- Purpose: a shelf inside a spray drone's hub for three electronic units, stuck on with foam tape.
- Datum: z = 0 on the tops of four M3 posts at (±92, ±22).
- Units, as width in x, length in y, height and mass: flight controller 46 x 72 x 18 mm, 87 g, at the centre; power module 34 x 54 x 14 mm, 41 g, at x = -54; receiver 28 x 44 x 12 mm, 16 g, at x = 52.
- Below: a plate at z = -16, with bolt heads 7 mm across at (±108, ±25) that rise to z = -12.
- Beside: leads rise at y = ±52.
- Vibration: rotor blades pass at 77 to 100 Hz in hover and 175 Hz at most. The controller contains inertial sensors, so the shelf must not resonate there.
- Dry under a cover, with some condensation.
- Needed: 3,000 a year.

Weight is no problem for a shelf that carries 144 g; resonance is. A flat 1.5 mm sheet, 64 mm wide, has a second moment of only 18 mm4 over the 184 mm between posts. Turning both long edges down makes a channel with about 2,700 mm4, 150 times as stiff, from the same sheet. I estimate the loaded first mode at 280 Hz, above the 175 Hz limit; it is to be tested.

The channel is 16 mm deep overall, so its edges end 1.5 mm above the plate. At 196 mm long it stops short of the bolt heads, and at 64 mm wide it leaves the leads free. The controller overhangs each side by 4 mm.

The blank is laser cut with four 3.4 mm holes and folded. 5052-H32 takes the 1.5 mm inside radius, where 6061-T6 is likely to crack. Black anodising protects it from damp.

The part in CadQuery (millimetres):

```python
"""Equipment deck. A channel along x; z = 0 under its web."""

import cadquery as cq

M3_CLEAR = 3.4
DECK = (196, 64)
DECK_T = 1.5
DECK_FLANGE, DECK_BEND = 16, 1.5  # the turned-down edges put the loaded deck's first mode at 280 Hz; the blades pass at 77 to 100 in hover, and 175 at most
DECK_SCREWS = [(sx * 92, sy * 22) for sx in (1, -1) for sy in (1, -1)]

long, wide = DECK
inside = (
    cq.Workplane("XY", origin=(0, 0, -DECK_FLANGE))
    .box(long, wide - 2 * DECK_T, DECK_FLANGE, centered=(True, True, False))
    .edges("|X and >Z")
    .fillet(DECK_BEND)
)
deck = (
    cq.Workplane("XY", origin=(0, 0, DECK_T - DECK_FLANGE))
    .box(long, wide, DECK_FLANGE, centered=(True, True, False))
    .edges("|X and >Z")
    .fillet(DECK_BEND + DECK_T)
    .cut(inside)
    .faces(">Z")
    .workplane(origin=(0, 0, 0))
    .pushPoints(DECK_SCREWS)
    .hole(M3_CLEAR)
)

result = deck
```
